We need the piece that closes the foot of a robot vacuum's front bumper and stops that foot from riding up. Measure from the robot's centre axis and the floor. The bumper's PC-ABS wall ends at z 30, between radii 167.6 and 170, with a rebate in its inner edge 1.1 wide and 1.3 high, and a 0.4 mm bevel on its outer edge. Behind it the chassis has a ledge from z 27.3 to 30 that reaches radius 163; below the ledge the chassis wall is at 155.8, with a 1 mm radius in the corner. The bumper moves 3.5 mm straight back when hit. It covers the front half and ends 2 mm behind the centre line; the fixed rear band starts at 7 mm. Stay above z 22. Someone will pick the robot up by the bumper: 46 N over a hand's 60 mm. Indoor use, wet floors, kicks. 30,000 a year.

The foot can only be held down by something that reaches under the ledge, so the section is an L. Its floor is 2 mm thick, from z 25 to 27, which leaves 0.3 mm under the ledge. It reaches in to radius 160: after the 3.5 mm stroke, 0.4 mm is left to the rounded corner under the ledge. The upright is 2.4 mm thick and carries on the bumper's outer face.

I injection mould it in PC-ABS, the bumper's own material, so that the two can be welded. A tongue 1.03 mm wide and 1.6 mm high enters the rebate and stops the strip from moving outward. The rebate is open on the inside, so the welding fixture must hold the strip out against it.

Lifted by hand, the floor carries 46 N / 60 mm on a 6 mm lever: 4.6 N mm per mm, or 7 MPa at 2 mm thickness. But this load pulls open the inner corner between floor and upright. A sharp corner more than doubles the stress there, and a kick can start a crack. So the corner has a 0.8 mm radius, which holds the rise to about a half; at full stroke the ledge stays 1 mm from the upright, so there is room for it.

A weld on the outer faces alone is too weak. Between rebate and bevel the two parts meet on only 0.85 mm, 7.6 mm from the load: 5.8 N mm per mm, or 48 MPa, which is near the yield of PC-ABS itself and more than a weld can be trusted with. So the tongue is 0.3 mm higher than the rebate, and its top melts by that much against the rebate's roof before the outer faces meet. Those faces then take the thrust, and the tongue's weld, 1.04 mm further in, is pulled with about 5.5 MPa. The outer bottom edge has a 2 mm radius. Both ends stop at 2 mm, so the full stroke still leaves 1.5 mm to the rear band.

The model, in FreeCAD:

```python
"""Bumper strip."""

import math
import FreeCAD as App
import Part
from FreeCAD import Vector

WALL = 2.4
THIN = 2
DRAFT = 0.6
THIN_CORNER = 0.8  # inside radius
BODY_R = 170
EDGE_Z = 25
SEAM_Z = 30
BUMPER_END = 2
WAIST_R = 156
BUMPER_TRAVEL = 3.5
BUMPER_LAP = (1.05, 1.6)  # the tongue; the top 0.3 of its height melts against the rebate's roof


def outline(points):
    """A polygon; a point's third number is the radius of that corner."""
    corners = [Vector(point[0], 0, point[1]) for point in points]
    bends = []  # the start, middle and end of each corner
    for i, point in enumerate(points):
        corner = corners[i]
        if len(point) > 2:
            radius = point[2]
            back = (corners[i - 1] - corner).normalize()
            ahead = (corners[(i + 1) % len(corners)] - corner).normalize()
            half = back.getAngle(ahead) / 2
            reach = radius / math.tan(half)
            middle = corner + (back + ahead).normalize() * (radius / math.sin(half) - radius)
            bends.append((corner + back * reach, middle, corner + ahead * reach))
        else:
            bends.append((corner, corner, corner))
    edges = []
    for i, (start, middle, end) in enumerate(bends):
        edges.append(Part.LineSegment(bends[i - 1][2], start).toShape())
        if len(points[i]) > 2:
            edges.append(Part.Arc(start, middle, end).toShape())
    return Part.Face(Part.Wire(edges))


def turned(profile, arc=(0, 360)):
    """Revolves a profile of (radius, height) about the Z axis."""
    face = outline(profile)
    face.rotate(Vector(0, 0, 0), Vector(0, 0, 1), arc[0])
    return face.revolve(Vector(0, 0, 0), Vector(0, 0, 1), arc[1] - arc[0])


def behind(y, z0, z1, z2):
    """All that lies behind y at the height z1; draft widens it towards z0 and z2."""
    slope = math.tan(math.radians(DRAFT))
    x = -2 * BODY_R
    points = [
        Vector(x, y - (z1 - z0) * slope, z0),
        Vector(x, 3 * BODY_R, z0),
        Vector(x, 3 * BODY_R, z2),
        Vector(x, y - (z2 - z1) * slope, z2),
        Vector(x, y, z1),
    ]
    return Part.Face(Part.makePolygon(points + points[:1])).extrude(Vector(4 * BODY_R, 0, 0))


inner, r, (width, height) = WAIST_R + BUMPER_TRAVEL + 0.5, BODY_R - WALL, BUMPER_LAP
strip = turned([
    (inner + 0.05, EDGE_Z),
    (BODY_R - 0.1, EDGE_Z, 2),
    (BODY_R, SEAM_Z),
    (r + width + 0.05, SEAM_Z),
    (r + width, SEAM_Z + height),
    (r + 0.02, SEAM_Z + height),
    (r, SEAM_Z),
    (r - 0.05, EDGE_Z + THIN, THIN_CORNER),
    (inner, EDGE_Z + THIN),
], arc=(170, 370))
strip = strip.cut(behind(BUMPER_END, EDGE_Z, SEAM_Z, SEAM_Z + height))

result = strip
Part.show(result)
```
